- One half of a tyre for a small rover; two equal halves meet at the wheel's middle plane. 800 a year.
- Rim: 49 mm diameter and 49 mm wide, so 24.5 mm for each half. Four keys along it, 3 mm wide and 1.2 mm high, end 3 mm from the rim's edges.
- Axle 55 mm above the floor.
- Load: up to 12 N a wheel, shared by its halves. Drive torque up to 0.85 N m a wheel.
- The rover steers by dragging tyres sideways over indoor floors and dry paving.
- Halves must go on by hand without glue, and be replaceable when worn.

Grip, wear and a stretch fit all point to a rubbery plastic, and 800 equal pieces a year carry one mould, so the half is moulded in TPU.

It is a hollow shell, open at the seam, with a wall of 1.7 mm there under the tread; the weight of a few newtons needs no more. An inner sleeve, 0.5 to 0.7 mm smaller in radius than the rim, grips it by stretch. Four grooves take the rim's keys. At 0.43 N m a half, each key passes about 4 N, so the drive does not rely on friction.

The tread is 55 mm in radius at the seam and falls to 46 mm at the edge, so the wheel runs on its middle and swivels on a small patch as the rover turns. Its 30 lugs slant by 12° of turn across the half, and so lock behind the cavity's ribs. The core is drawn first; the empty shell is then soft enough to peel out. The bore has 0.5° of draft.

CAD program (CadQuery, mm):

```python
"""Tyre half."""

import math
import cadquery as cq

WHEEL_R = 55
WHEEL_W = 49
CROWN = [(WHEEL_R, 0), (54.8, 8), (53.5, 15), (51, 20), (46, WHEEL_W / 2)]  # radius over the lugs, distance from the seam
LUGS, LUG_H, LUG_GAP, LUG_TWIST = 30, 2.6, 5.4, 12  # gap and twist in degrees
TYRE_WALL, TYRE_GRIP, TYRE_DRAFT = 1.7, 0.7, 0.5
RIM_R = 24.5
RIM_KEYS, KEY_W, KEY_H, KEY_END = 4, 3, 1.2, 3


def turned(point, degrees, about=(0, 0)):
    c, s = math.cos(math.radians(degrees)), math.sin(math.radians(degrees))
    return (about[0] + point[0] * c - point[1] * s, about[1] + point[0] * s + point[1] * c)


def crown(under):
    """The tread's profile, so far under the lugs' tops."""
    return [(r - under * (1 + 0.35 * (z / CROWN[-1][1]) ** 2), z) for r, z in CROWN]


def revolved(profile, top_r=0, bottom_r=0):
    """The ring between a tread profile and the inner radii at its top and bottom."""
    return (
        cq.Workplane("XZ")
        .moveTo(*profile[0])
        .spline(profile[1:], includeCurrent=True)
        .lineTo(top_r, WHEEL_W / 2)
        .lineTo(bottom_r, 0)
        .close()
        .revolve(360, (0, 0), (0, 1))
    )


def tyre_room():
    """The hollow of a tyre half, between its tread and its sleeve."""
    roof, sleeve = WHEEL_W / 2 - TYRE_WALL, RIM_R - TYRE_GRIP + 0.8 * TYRE_WALL
    slope = math.tan(math.radians(TYRE_DRAFT))
    room = revolved(crown(LUG_H + TYRE_WALL), sleeve + WHEEL_W / 2 * slope, sleeve)
    room = room.intersect(cq.Workplane().box(2 * WHEEL_R, 2 * WHEEL_R, 2 * roof))

    # the sleeve passes round the keys
    length, width = 2 * KEY_H + 2.5, KEY_W + 2.5
    growth = 2 * (roof + 1) * slope
    key = (
        cq.Workplane()
        .rect(length, width)
        .workplane(offset=roof + 1)
        .rect(length + growth, width + growth)
        .loft()
    )
    return room.cut(cq.Workplane().polarArray(RIM_R, 0, 360, RIM_KEYS).eachpoint(key))


def tyre_bore():
    """The bore of a tyre half, with the grooves for the rim's keys."""
    half = WHEEL_W / 2
    radius = RIM_R - TYRE_GRIP
    bore = (
        cq.Workplane("XZ")
        .polyline([(0, 0), (radius + half * math.tan(math.radians(TYRE_DRAFT)), 0), (radius, half), (0, half)])
        .close()
        .revolve(360, (0, 0), (0, 1))
    )
    grooves = (
        cq.Workplane()
        .polarArray(RIM_R, 0, 360, RIM_KEYS)
        .rect(2 * KEY_H + 0.3, KEY_W + 0.3)
        .extrude(half - KEY_END, taper=TYRE_DRAFT)
    )
    return bore.union(grooves)


def tyre_outside():
    half = WHEEL_W / 2
    sections = []
    for k in range(4):
        middle = 180 / LUGS - LUG_TWIST * k / 3
        corners = [turned((r, 0), middle + a * LUG_GAP / 2) for r, a in ((36, -0.6), (58, -1.1), (58, 1.1), (36, 0.6))]
        sections.append(cq.Wire.makePolygon([cq.Vector(x, y, half * k / 3) for x, y in corners], close=True))
    groove = cq.Workplane(obj=cq.Solid.makeLoft(sections)).cut(revolved(crown(LUG_H)))
    grooves = cq.Workplane().polarArray(0, 0, 360, LUGS).eachpoint(groove)
    return revolved(CROWN).cut(grooves)


result = tyre_outside().cut(tyre_room()).cut(tyre_bore())
```
